Each of a rover's four wheels needs its own toothed pulley, so four a year. The belt is 5 mm pitch with round teeth, 12 mm wide. The speed calls for 75 teeth. Pull reaches 630 N, which is 37.5 N m at the wheel.

The pulley mounts on a 3.175 mm steel plate inside the rim; that plate's face is your datum. The belt's middle must run 33.5 mm inboard of it to clear the tyre, and a thrust washer runs at 42 mm.

The plate has three tapped 1/4-20 holes on a 62 mm circle. Midway between them are three slots on the same circle, 13 mm radially by 12.2 mm. A steel spigot of 24.8 mm stands 16.8 mm out of the plate and sets the centre. The fixed axle is 19.05 mm. Keep the flanges under 130 mm for ground clearance. It gets wet and dusty.

The belt wraps about 40 of the 75 teeth, so 630 N is some 16 N a tooth. Plastic can carry that, and four pieces with this many details suit a printer: PETG, printed densely on its inboard face.

The track is 13 mm wide between 2 mm flanges of 124 mm. A 76 mm boss stands it off the plate, 42 mm from face to face. The spigot enters a 25.2 mm bore, and the rest is bored to 20.5 mm round the axle.

Clamped plastic creeps, so the screws are not asked to drive. Three lugs, 12 mm square and 3 mm high, sit in the plate's slots with 0.1 mm of play a side in the driving direction. At 37.5 N m each takes about 400 N on a flat of 10 x 2.7 mm, or 15 MPa.

The flat-head screws are sunk 2.5 mm below the inboard face, so that a 44.45 mm screw reaches right through the plate's thread.

CAD program (build123d, mm):

```python
"""Wheel pulley. The boss stands the track off the steel plate, into the plane of its belt.

z = 0 is the inboard face, and z points outboard; the plate's face, the brief's datum, lies at z = 42.
"""

import math
from build123d import *

UP = (Align.CENTER, Align.CENTER, Align.MIN)
BIG_CLEAR = 7.1
BIG_FLAT_HEAD = 13.5
BIG_SINK = 14
SINK_ANGLE = 82
SHEET = 3.175
CENTRE_PILOT_D = 24.8
CENTRE_PILOT_L = 20
AXLE_CLEAR = 20.5
PITCH = 5
BELT_LAND = 0.57
GROOVE_R, GROOVE_DEEP, GROOVE_MOUTH = 1.7, 2.2, 3.9
WHEEL_TEETH = 75
WHEEL_FLANGE_D = 124
FLANGE_T, TRACK_W, FLANGE_BEVEL, PRINT_PLAY = 2, 13, 0.5, 0.2
TRACK_PITCH = FLANGE_T + TRACK_W
WHEEL_PULLEY_L = 42  # keeps the belt 5 from a tyre that is a full 6 inches wide
WHEEL_BOSS_D = 76
WHEEL_PCD = 62
HEAD_RECESS = 2.5
LUG = 12
LUG_H = 3
LUG_CORNER = 1


def pitch_radius(teeth):
    return teeth * PITCH / (2 * math.pi)


def toothed_track(teeth):
    with BuildSketch() as groove:
        with Locations((GROOVE_R - GROOVE_DEEP, 0)):
            Circle(GROOVE_R)
            Polygon((0, -GROOVE_R), (GROOVE_DEEP - GROOVE_R, -GROOVE_MOUTH / 2), (GROOVE_DEEP - GROOVE_R, GROOVE_MOUTH / 2), (0, GROOVE_R), align=None)
    with BuildSketch() as track:
        Circle(pitch_radius(teeth) - BELT_LAND)
        with PolarLocations(pitch_radius(teeth) - BELT_LAND, teeth):
            add(groove.sketch, mode=Mode.SUBTRACT)
    return track.sketch


def flanges(across, count):
    """Section of a pulley's flanges, bevelled toward the belts."""
    with BuildSketch(Plane.XZ) as section:
        for k in range(count):
            low, high, r = k * TRACK_PITCH, k * TRACK_PITCH + FLANGE_T, across / 2
            Polygon((0, low), (r - 3, low), (r, low + FLANGE_BEVEL * (k > 0)), (r, high - FLANGE_BEVEL * (k < count - 1)), (r - 3, high), (0, high), align=None)
    return section.sketch


def sink_drop(sink, head):
    """How far a flat head lies under the mouth of its countersink."""
    return (sink - head) / 2 / math.tan(math.radians(SINK_ANGLE / 2))


with BuildPart() as pulley:
    extrude(toothed_track(WHEEL_TEETH), amount=TRACK_PITCH + FLANGE_T)
    revolve(flanges(WHEEL_FLANGE_D, 2), Axis.Z)
    Cylinder(WHEEL_BOSS_D / 2, WHEEL_PULLEY_L, align=UP)
    with BuildSketch(Plane.XY.offset(WHEEL_PULLEY_L)):
        with PolarLocations(WHEEL_PCD / 2, 3, start_angle=60):
            RectangleRounded(LUG, LUG, LUG_CORNER)
    extrude(amount=LUG_H)
    chamfer(pulley.edges().group_by(Axis.Z)[-1], 0.3)
    with Locations((0, 0, WHEEL_PULLEY_L)):  # the plate's spigot centres the pulley
        CounterBoreHole(AXLE_CLEAR / 2, (CENTRE_PILOT_D + 2 * PRINT_PLAY) / 2, CENTRE_PILOT_L - SHEET + 1)
    with PolarLocations(WHEEL_PCD / 2, 3):
        Cylinder(BIG_SINK / 2, HEAD_RECESS - 0.2, align=UP, mode=Mode.SUBTRACT)
        with Locations(Pos(0, 0, HEAD_RECESS - sink_drop(BIG_SINK, BIG_FLAT_HEAD)) * Rot(180, 0, 0)):
            CounterSinkHole(BIG_CLEAR / 2, BIG_SINK / 2, counter_sink_angle=SINK_ANGLE)

result = pulley.part
```
